To shift a hydraulic valve by hand, a finger presses a 3.95 mm pin 3 mm inward through a flexible cover, which must keep out splashing water and oil to IP65. The cover fits the valve's rear cap: from the cap's 30 mm end face, a neck of 25 mm diameter runs to 1.5 mm and a collar of 27 mm to 3 mm, with a hole through both that narrows to 21 mm, and the pin's tip rests at 4.3 mm. Springs already take 38 N of the 50 N allowed for the finger, the cover may stand up to 25 mm beyond the end face, and 20,000 are needed a year.

Only 12 N is left for everything but the springs, so the cover must fold rather than stretch. Its 0.8 mm dome rises 1.5 mm, half the pin's stroke. Pressed, it turns inside out and ends about as far below its rim as it began above it, so the rubber is hardly longer than at rest.

The underside of the dome stands at 4.5 mm, 0.2 mm clear of the pin, so the boot does not press on it at rest. A solid button, 9 mm across and 1.7 mm thick, spreads the finger's force and keeps the narrow pin from punching through the thin dome.

The bead fills the neck's groove and is 24.5 mm inside on a 25 mm neck. This 0.5 mm of grip seals the joint and holds the boot behind the collar.

FKM withstands the oil. It is compression moulded, and the bead is soft enough to strip off the core.

CAD program (OpenSCAD, mm):

```openscad
// Boot.

$fn = 96;

CAP_NECK_D = 25;
CAP_NECK_L = 1.5;
CAP_COLLAR_D = 27;
CAP_BOSS_L = 3;
BOOT_D = 31;
BOOT_WALL = 1.2;
BOOT_R = 0.8;
BOOT_GRIP = 0.5;
DOME_D = 24;  // the dome turns inside out over the stroke
DOME_RISE = 1.5;
DOME_T = 0.8;
BUTTON_D = 9;
BUTTON_T = 1.7;

rim = CAP_BOSS_L + BOOT_WALL;
crown = CAP_BOSS_L + DOME_RISE;
neck = (CAP_NECK_D - BOOT_GRIP) / 2;
collar = (CAP_COLLAR_D - BOOT_GRIP) / 2;
dome = DOME_D / 2;
button = BUTTON_D / 2;

// Rounded upper outer corner at [x, z], from the side to the top
function round_corner(x, z, r) =
    [for (a = [0 : 3.75 : 90]) [x - r + r * cos(a), z - r + r * sin(a)]];

module skirt_section() {
    polygon(concat(
        [[neck, 0], [BOOT_D / 2, 0]],
        round_corner(BOOT_D / 2, rim, BOOT_R),
        [[dome, rim], [dome, CAP_BOSS_L], [collar, CAP_BOSS_L],
         [collar, CAP_NECK_L], [neck, CAP_NECK_L]]
    ));
}

module dome_section() {
    polygon(concat(
        [[0, crown], [button, crown], [dome, CAP_BOSS_L],
         [dome, CAP_BOSS_L + DOME_T], [button, crown + DOME_T]],
        round_corner(button, crown + BUTTON_T, BOOT_R),
        [[0, crown + BUTTON_T]]
    ));
}

module boot() {
    rotate_extrude()
        union() {
            skirt_section();
            dome_section();
        }
}

boot();
```
